Please design the carrier that joins the left front steering knuckle of a 1/10 model car to its two suspension arms. Zero is the ground under the axle's middle; x runs left, y rearward, z up.

- Lower arm: 3 mm pivot along y at x 54.5, z 11.5, in a slot 15.4 mm wide. This joint has to hold the wheel's toe.
- Upper arm: 3 mm pivot along y at x 57, z 53; its eye is 7 mm wide and 7 mm across.
- Knuckle: turns about a vertical axis at x 65, y 0, and fills z 21.5 to 44.5. It hangs on two shoulder screws, 4 mm across and 5 mm long.
- Its steering arm runs 23 mm rearward, up to 10 mm wide.
- Its stop lugs reach 13.5 mm radius at z 40.1 to 44.5, with faces at 119° and 197.5° from +x. Stop it at 31.1° left and 23.5° right.
- A 7 mm drive shaft runs inward at y 0, z 33.

Worst load: 63 N upward at x 83. Sixty a year.

The knuckle must swing while a drive shaft passes through the middle, so the carrier is a C with its back set behind the shaft. The back fills y 5 to 11, which leaves 1.5 mm to the shaft and keeps it ahead of the steering arm at full lock.

That offset costs strength. On the 9 × 6 mm back, 63 N taken by the upper jaw alone acts 18.5 mm outboard and 8 mm forward: 14 + 9 MPa of bending and 1 MPa of tension, about 25 MPa at the corner. The load crosses any layer direction, so I choose PA12, powder-printed, which also needs no supports between the jaws.

The jaws are 4.5 mm thick and leave 0.3 mm above and below the knuckle. The lower lug is 15 mm wide, so 0.05 mm of pivot play lets it twist only about 0.2° each way. The upper arm sits in a fork.

A block under the upper jaw has faces at 150° and 174°, where the lugs land at the two locks. Pivot holes are reamed.

CAD program (FreeCAD, mm):

```python
"""Left hub carrier."""

import math
import FreeCAD as App
import Part
from FreeCAD import Vector

TYRE_D = 66
AXLE_Z = TYRE_D / 2
PLAY = 0.3  # between printed faces that move on each other
FIT = 0.05  # between a pin or journal and its reamed hole
PIVOT = 3  # hinge pins, and the plain shanks of hinge screws
PIVOT_BORE = PIVOT + FIT  # reamed
SHOULDER = (4, 5, 4)  # kingpins, the knuckle's two shoulder screws: diameter, length, length of the M3 thread
LEAD_IN = 0.4
LOWER_Z = 11.5
LOWER_OUT = 54.5
UPPER_OUT = (57, 53)
EYE_R = 3.5
LUG_HALF = 3.5
FORK_HALF = 7.5
TOE_LUG_HALF = 7.5  # the wide lower lug of a hub, which holds its toe
KINGPIN_X = 65
KNUCKLE_HALF = 11.5
HUB_JAW = 4.5
KINGPIN_BOSS = 9
HUB_BACK = ((42, 51), (5, 11))  # x and y of the C's back, behind the half shaft
LOCK_STOP = ((10, 16), (150, 174), 5)  # block under the carrier's upper jaw: radii and bearings from the kingpin, height
X = Vector(1, 0, 0)
Y = Vector(0, 1, 0)
Z = Vector(0, 0, 1)


def block(xs, ys, zs):
    """A box between two values on each axis."""
    return Part.makeBox(xs[1] - xs[0], ys[1] - ys[0], zs[1] - zs[0], Vector(xs[0], ys[0], zs[0]))


def boss(start, way, d, length):
    """A cylinder from a point along a direction."""
    return Part.makeCylinder(d / 2, length, Vector(*start), way)


def hole(start, way, d, depth, mouth):
    """A hole, with a 90 degree countersink or lead-in that is `mouth` across."""
    cone = Part.makeCone(mouth / 2, d / 2, (mouth - d) / 2, Vector(*start), way)
    return boss(start, way, d, depth).fuse(cone)


def outline(points):
    """A polygon through points in space."""
    points = [Vector(*p) for p in points]
    return Part.Face(Part.makePolygon(points + points[:1]))


def lever(y, eye, end):
    """Two eyes (x, z, radius) joined by their tangents, on the x-z plane at y."""
    (x0, z0, r0), (x1, z1, r1) = eye, end
    along, open_by = math.atan2(z1 - z0, x1 - x0), math.acos((r0 - r1) / math.hypot(x1 - x0, z1 - z0))

    def rim(x, z, r, a):
        return Vector(x + r * math.cos(along + a), y, z + r * math.sin(along + a))

    a, b = rim(x0, z0, r0, open_by), rim(x0, z0, r0, -open_by)
    c, d = rim(x1, z1, r1, -open_by), rim(x1, z1, r1, open_by)
    edges = [
        Part.Arc(a, rim(x0, z0, r0, math.pi), b).toShape(),
        Part.LineSegment(b, c).toShape(),
        Part.Arc(c, rim(x1, z1, r1, 0), d).toShape(),
        Part.LineSegment(d, a).toShape(),
    ]
    return Part.Face(Part.Wire(edges))


def polar(radius, degrees, x=0):
    return (x + radius * math.cos(math.radians(degrees)), radius * math.sin(math.radians(degrees)))


def mirrored(points):
    """A whole outline from its half on +x."""
    return [*points, *[(-x, y) for x, y in reversed(points) if x]]


def arm_lugs(low, high):
    """The lug for the lower wishbone below height `low`, and the fork for the upper one above `high`, then their holes."""
    lugs = [
        lever(LUG_HALF, (LOWER_OUT, LOWER_Z, EYE_R), (LOWER_OUT + 2, low - 0.4, 4.4)).extrude(Y * (-2 * LUG_HALF)),
        boss((LOWER_OUT, -TOE_LUG_HALF, LOWER_Z), Y, 2 * EYE_R, 2 * TOE_LUG_HALF),
    ]
    gusset = mirrored([(TOE_LUG_HALF, LOWER_Z), (TOE_LUG_HALF, LOWER_Z + EYE_R), (LUG_HALF, low + 2)])
    half = EYE_R - 0.5
    lugs.append(outline([(LOWER_OUT - half, y, z) for y, z in gusset]).extrude(X * (2 * half)))
    # the fork's arms end inside the block that carries them
    below = block((UPPER_OUT[0] - 5, UPPER_OUT[0] + 5), (-FORK_HALF - 1, FORK_HALF + 1), (high - 5, high - 2))
    for y in (FORK_HALF, -LUG_HALF - PLAY):
        arm = lever(y, (*UPPER_OUT, EYE_R + 0.2), (UPPER_OUT[0], high + 0.2, 4.2))
        lugs.append(arm.extrude(Y * -(FORK_HALF - LUG_HALF - PLAY)).cut(below))
    lugs.append(block((UPPER_OUT[0] - 4.2, UPPER_OUT[0] + 4.2), (-FORK_HALF, FORK_HALF), (high - 4, high)))
    holes = []
    for (x, z), half in (((LOWER_OUT, LOWER_Z), TOE_LUG_HALF), (UPPER_OUT, FORK_HALF)):
        holes.append(hole((x, -half, z), Y, PIVOT_BORE, 2 * half, PIVOT_BORE + 2 * LEAD_IN))
    return lugs, holes


low, high = AXLE_Z - KNUCKLE_HALF - PLAY, AXLE_Z + KNUCKLE_HALF + PLAY
((inner, outer), (_, rear)), r = HUB_BACK, KINGPIN_BOSS / 2
solids = []
for z in (low - HUB_JAW, high):
    jaw = [(inner, -1), (outer, -r), (KINGPIN_X, -r), (KINGPIN_X, r), (outer, rear), (inner, rear)]
    solids.append(outline([(x, y, z) for x, y in jaw]).extrude(Z * HUB_JAW))
    solids.append(boss((KINGPIN_X, 0, z), Z, KINGPIN_BOSS, HUB_JAW))
solids.append(block(*HUB_BACK, (low, high)))
(near, far), (first, last), drop = LOCK_STOP
stop = [polar(*at, KINGPIN_X) for at in ((near, first), (far, first), (far, last), (near, last))]
solids.append(outline([(x, y, high - drop) for x, y in stop]).extrude(Z * (drop + 1)))
lugs, holes = arm_lugs(low - HUB_JAW, high + HUB_JAW)
solids += lugs
for z, way in ((low - HUB_JAW, Z), (high + HUB_JAW, -Z)):
    holes.append(hole((KINGPIN_X, 0, z), way, SHOULDER[0] + FIT, HUB_JAW, SHOULDER[0] + 2 * LEAD_IN))

hub = solids[0]
for solid in solids[1:]:
    hub = hub.fuse(solid).removeSplitter()
for tool in holes:
    hub = hub.cut(tool)

result = hub.removeSplitter()
Part.show(result)
```
